This carriage joins a placement head to its cross axis: guide blocks below, ball nut behind, head in front. 120 a year.

Datum: the blocks' top faces, at the head's middle, with y = 0 in the beam's front face and y to the rear. Two size 15 blocks sit at x = ±31, y = 20, each with M4 threads on 26 x 26.

The screw runs along x at y = 70, z = 4. Its nut housing offers a flat face at z = 36 with M5 threads at x = 24 and 48, y = 50 and 90. A fixed drive housing fills y = 40 to 100 up to z = 34, and the carriage passes over it.

The head's saddle, 120 wide, bears at y = -28 up to z = 46. It has M5 screws at x = ±26, z = 19 and 37, and 5 mm pins at x = ±45, z = 28. On top ride a valve block, M4 at x -54 and -18, y 65, and a cable bracket, M4 at x 18 and 34, y 58.

The screw pushes with 360 N, 1.1 kN at peak. Every gram slows the axis.

Three faces must stay true to each other, so the carriage is milled from one block of 6061 and anodised. A bolted bracket would add joints between screw and head.

The body ends at y = 39, 1 mm ahead of the drive housing. From there a wing 10 mm thick reaches back to y = 100 at z = 36, so it lies on the nut housing and clears the fixed one by 2 mm.

At peak the nut pulls 37 mm below the wing's middle: 1.1 kN x 37 mm = 41 N m. Over a strip of 120 x 10 mm that is about 10 MPa in torsion.

A pocket 108 x 34 mm, open at the top, leaves an 8 mm floor and saves 0.37 kg. The block screws are sunk to the same 8 mm, so short M4 screws do.

The front wall stays 18 mm thick for the M5 threads and the two pressed dowels, which bring the saddle back to its place. Threads in the wing take the valve block and the cable bracket.

CAD program (CadQuery, mm):

```python
"""Right X carriage."""

import cadquery as cq

SIDES = (-1, 1)
PITCH = {2: 0.4, 2.5: 0.45, 3: 0.5, 4: 0.7, 5: 0.8, 6: 1, 8: 1.25, 10: 1.5, 12: 1.75, 16: 2, 20: 2.5}  # ISO coarse threads
CLEAR = {2: 2.4, 2.5: 2.9, 3: 3.4, 4: 4.5, 5: 5.5, 6: 6.6, 8: 9, 10: 11}  # ISO 273 medium holes
SINK = {3: 6.5, 4: 8, 5: 10, 6: 11, 8: 15}  # counterbores for ISO 4762 heads
DOWEL_L = {5: 12, 8: 20}  # ISO 8734 pins, by diameter
PRESSED = {5: 4.98, 8: 7.98}
FEEDER_PITCH = 13
AXIS_H = 32
NUT_HOUSING_SCREWS = (40, 24)
RAIL_15 = dict(w=15, h=15, waist=11, pitch=60, hole=4.5, head=7.5, sink=5.3, top=28, gap=4.3, block_w=34, block_l=61.4, steel_l=39.4, screws=(26, 26), m=4, deep=5)
SUPPORT_H = 36
SUPPORT_Z = 914
X_NUT_X = 36
BEAM_Z = SUPPORT_Z + SUPPORT_H + RAIL_15["top"]
BEAM_T = 25
BEAM_TOP = BEAM_Z + BEAM_T
TOP_RAIL_Y = 20
X_SCREW_Y = 70
X_BLOCK_X = 31
X_SCREW_Z = BEAM_TOP + AXIS_H
CARRIAGE_Z, WING_Z, WING_T, CARRIAGE_REAR, WING_REAR = BEAM_TOP + RAIL_15["top"], X_SCREW_Z + AXIS_H, 10, 39, 100
CARRIAGE_TOP = WING_Z + WING_T
CHAIN_SCREWS = 16
X_CHAIN_X = 26
X_CHAIN_Y = 120
CHAIN_FOOT = 62
EJECTOR_X, EJECTOR_Y, EJECTOR_SCREWS = -36, 65, 36
HEAD_W = 120
NOZZLE_PITCH = 2 * FEEDER_PITCH
SADDLE_BACK = -RAIL_15["top"]
SADDLE_SCREWS, SADDLE_DOWELS = [(x, z) for x in (-NOZZLE_PITCH, NOZZLE_PITCH) for z in (1050, 1068)], [(x, 1059) for x in (-45, 45)]


def corners(a, b):
    return [(i * a / 2, k * b / 2) for i in SIDES for k in SIDES]


def row(pitch, count):
    return [(k - (count - 1) / 2) * pitch for k in range(count)]


def tapped(body, points, m, depth):
    """Blind threads, drilled three pitches deeper."""
    drill = round(m - PITCH[m] + 0.01, 1)
    return body.pushPoints(points).cboreHole(drill, m, depth, depth + 3 * PITCH[m])


def dowelled(body, points, d):
    """Blind holes for half a dowel, drilled deeper than they are reamed."""
    depth = DOWEL_L[d] / 2 + 1
    return body.pushPoints(points).cboreHole(d - 0.2, PRESSED[d], depth, depth + 2)


def counterbored(body, points, m, depth, under):
    """Screw holes that leave this much metal under the head."""
    return body.pushPoints(points).cboreHole(CLEAR[m], SINK[m], depth - under, depth)


CHAIN_ROW = row(CHAIN_SCREWS, 2)
X_BLOCK_SCREWS = [(side * X_BLOCK_X + x, y) for side in SIDES for x, y in corners(*RAIL_15["screws"])]
X_NUT_SCREWS = [(X_NUT_X + x, X_SCREW_Y + y) for y, x in corners(*NUT_HOUSING_SCREWS)]
CARRIAGE_FLOOR = 8

top = CARRIAGE_TOP - CARRIAGE_Z
carriage = (
    cq.Workplane("YZ")
    .polyline([
        (SADDLE_BACK, 0),
        (CARRIAGE_REAR, 0),
        (CARRIAGE_REAR, top - WING_T),
        (WING_REAR, top - WING_T),
        (WING_REAR, top),
        (SADDLE_BACK, top),
    ])
    .close()
    .extrude(HEAD_W / 2, both=True)
)
pocket = (
    cq.Workplane("XY", origin=(0, 7, CARRIAGE_FLOOR))
    .box(HEAD_W - 12, 34, top - CARRIAGE_FLOOR, centered=(True, True, False))
    .edges("|Z")
    .fillet(7.5)
)
carriage = carriage.cut(pocket)

carriage = carriage.copyWorkplane(cq.Workplane("XY", origin=(0, 0, top)))
carriage = counterbored(carriage, [(x, TOP_RAIL_Y + y) for x, y in X_BLOCK_SCREWS], 4, top, CARRIAGE_FLOOR)
carriage = counterbored(carriage, X_NUT_SCREWS, 5, WING_T, 4.5)
carriage = carriage.pushPoints(
    [(X_CHAIN_X + x, X_CHAIN_Y - CHAIN_FOOT) for x in CHAIN_ROW]
    + [(EJECTOR_X + x, EJECTOR_Y) for x in row(EJECTOR_SCREWS, 2)]
).hole(4, WING_T)

carriage = carriage.copyWorkplane(cq.Workplane("XZ", origin=(0, SADDLE_BACK, 0)))
carriage = tapped(carriage, [(x, z - CARRIAGE_Z) for x, z in SADDLE_SCREWS], 5, 11)
carriage = dowelled(carriage, [(x, z - CARRIAGE_Z) for x, z in SADDLE_DOWELS], 5)

result = carriage
```
